Design the pivot for a ratchet pawl. It is fitted once and must never come out or need tightening.

From the mid-plane of the fork, the cheeks' inner faces are at 9 mm on both sides. The near cheek has a 12.1 mm hole and a flat seat, 16 mm across, at 14.5 mm. The far cheek has a 9.1 mm hole, and its outer face is at 15.5 mm. The pawl between them is 16.5 mm wide with a 12.3 mm hole, and rocks 65°.

The pawl pushes sideways with about 7 kN, shared by the two cheeks. A gear also runs in this fork, so fitting the pivot must not squeeze the cheeks together or jam the pawl. Access is from both outer sides. Expect water, salt and occasional grease. We fit 50,000 of them a year.

The unequal holes invite a stepped rivet. Its 12 mm body fills the near cheek and the pawl, and ends in a shoulder on the far cheek's inner face. Only a 9 mm tail goes through that cheek. Rolling the tail's rim over then clamps the far cheek against the shoulder. The underside of the head is 23.6 mm from the shoulder, 0.1 mm more than the seat, so with 0.1 mm of error in each the fork closes only 0.1 mm.

The tail is hollow, 7 mm inside and 3 mm deep after setting. Its 25 mm² rim yields before the shoulder's 30 mm² land, and sets without swelling the body. It ends 12.5 mm across.

At 3.5 kN a side the body sees 31 MPa in shear and the tail 55 MPa, so unhardened 23MnB4 will do, and it can be cold headed and rolled. The domed head is 15 mm across, to fit the seat.

CAD program (FreeCAD, mm):

```python
"""Pawl rivet."""

import math

import FreeCAD as App
import Part
from FreeCAD import Vector

HEAD_W = 33
PANEL_DEPTH = 1
FORK_W = 18
RIVET_D = 12
RIVET_PLAY = 0.1
RIVET_HEAD_D = 15
RIVET_HEAD_H = 4.5
TAIL_D, TAIL_BORE, TAIL_DEPTH, CLINCH_D, CLINCH_H = 9, 7, 2, 12.5, 1  # hollow tail rolled over the far cheek; its rim yields before the shoulder does
RIVET_GRIP = HEAD_W - 2 * PANEL_DEPTH
SHOULDER_AT, SHOULDER_CHAMFER = FORK_W / 2, 0.5  # it backs the far cheek, so that the clinch grips that cheek and leaves the fork open
SEAT_DEPTH = 1
SEAT_AT = RIVET_GRIP / 2 - SEAT_DEPTH
RIVET_HEAD_AT = SEAT_AT + RIVET_PLAY  # the shoulder lands first

head, seat = -RIVET_HEAD_AT, RIVET_GRIP / 2
dome_r = ((RIVET_HEAD_D / 2) ** 2 + RIVET_HEAD_H**2) / (2 * RIVET_HEAD_H)
dome_mid = math.asin(RIVET_HEAD_D / 2 / dome_r) / 2
clinch_r = CLINCH_H - RIVET_PLAY

clinch_top = seat + CLINCH_H
roll_z = clinch_top - clinch_r
outer_x = CLINCH_D / 2 - clinch_r
inner_x = TAIL_BORE / 2 + clinch_r
d = clinch_r * math.sqrt(0.5)

dome = Part.Arc(
    Vector(0, 0, head - RIVET_HEAD_H),
    Vector(dome_r * math.sin(dome_mid), 0, head - RIVET_HEAD_H + dome_r * (1 - math.cos(dome_mid))),
    Vector(RIVET_HEAD_D / 2, 0, head),
).toShape()
shank = Part.makePolygon([
    Vector(RIVET_HEAD_D / 2, 0, head),
    Vector(RIVET_D / 2, 0, head),
    Vector(RIVET_D / 2, 0, SHOULDER_AT - SHOULDER_CHAMFER),
    Vector(RIVET_D / 2 - SHOULDER_CHAMFER, 0, SHOULDER_AT),
    Vector(TAIL_D / 2, 0, SHOULDER_AT),
    Vector(TAIL_D / 2, 0, seat),
    Vector(CLINCH_D / 2, 0, seat),
    Vector(CLINCH_D / 2, 0, roll_z),
])
outer_roll = Part.Arc(
    Vector(CLINCH_D / 2, 0, roll_z),
    Vector(outer_x + d, 0, roll_z + d),
    Vector(outer_x, 0, clinch_top),
).toShape()
rim = Part.LineSegment(Vector(outer_x, 0, clinch_top), Vector(inner_x, 0, clinch_top)).toShape()
inner_roll = Part.Arc(
    Vector(inner_x, 0, clinch_top),
    Vector(inner_x - d, 0, roll_z + d),
    Vector(TAIL_BORE / 2, 0, roll_z),
).toShape()
bore = Part.makePolygon([
    Vector(TAIL_BORE / 2, 0, roll_z),
    Vector(TAIL_BORE / 2, 0, seat - TAIL_DEPTH),
    Vector(0, 0, seat - TAIL_DEPTH),
    Vector(0, 0, head - RIVET_HEAD_H),
])

profile = Part.Wire([dome] + shank.Edges + [outer_roll, rim, inner_roll] + bore.Edges)
result = Part.Face(profile).revolve(Vector(0, 0, 0), Vector(0, 0, 1), 360)
Part.show(result)
```
